The lid of a small incubating shaker is heated by a mat on its metal liner. Keep that heat from escaping upward through the plastic shell.

- Mat: 196 x 130 mm, 18 mm corner radii, running at up to 65 °C. This part lies against its back.
- Gap from the mat's back to the shell's ceiling: 6 mm.
- From the mat's centre (x right, y back): a fuse patch covers x 7 to 15, y 0 to 14 mm and stands 3 mm above the mat. A temperature probe, 4 x 8 mm, sits at (0, 8). The wires of both leave toward the back edge.
- The mat has a 14 mm wide slot from y -22 out through its back edge, widened to 18 mm at (0, -11).
- The lid is opened and shut many times a day, and nothing may shift or rattle.
- 2,000 a year.

At 65 °C against a heater I choose silicone sponge, which keeps its spring when warm. A steel-rule die cuts it from sheet, which is cheap for a flat shape.

It follows the mat's outline, 196 x 130 mm with 18 mm corners, so the heated area is covered except for one bay. At 6 mm thick it just fills the gap to the ceiling. That leaves no squeeze to grip it, and at the sides it has room to slide, so it is bonded to the mat's back with silicone adhesive; common glues don't hold on silicone.

The bay is 38 mm wide and runs from y -20 out through the back edge. It takes in the fuse patch with 4 mm to spare, the probe and the wires. Over the 3 mm patch the sponge would be squeezed to half its thickness, and would not lie flat on the mat beside it. The two halves stay joined by a 45 mm band at the front, so it is handled and stuck down as one piece. The bay's corners are rounded at 4 mm.

The part in CadQuery (millimetres):

```python
"""Lid foam."""

import cadquery as cq

SHEET = 2
POST_Y = -11
STUD_ROOM = 18
MAT_L = 196
MAT_W = 130
MAT_T = 1
MAT_R = 18
LID_TOP = 53.5
LID_WALL = 2.5
LINER_Z = 42
thickness = LID_TOP - LID_WALL - LINER_Z - SHEET - MAT_T

# room for the temperature probe, fuse and wires; it starts at the front of the slot's widening, which is STUD_ROOM wide and centred at POST_Y
room = (
    cq.Workplane("XY", origin=(0, POST_Y - STUD_ROOM / 2, 0))
    .box(38, MAT_W, thickness, centered=(True, False, False))
)

foam = (
    cq.Workplane("XY")
    .box(MAT_L, MAT_W, thickness, centered=(True, True, False))
    .edges("|Z")
    .fillet(MAT_R)
    .cut(room)
    .edges("|Z")
    .edges(cq.selectors.BoxSelector((-MAT_L / 4, -MAT_W, -1), (MAT_L / 4, MAT_W, thickness + 1)))
    .fillet(4)
)

result = foam
```
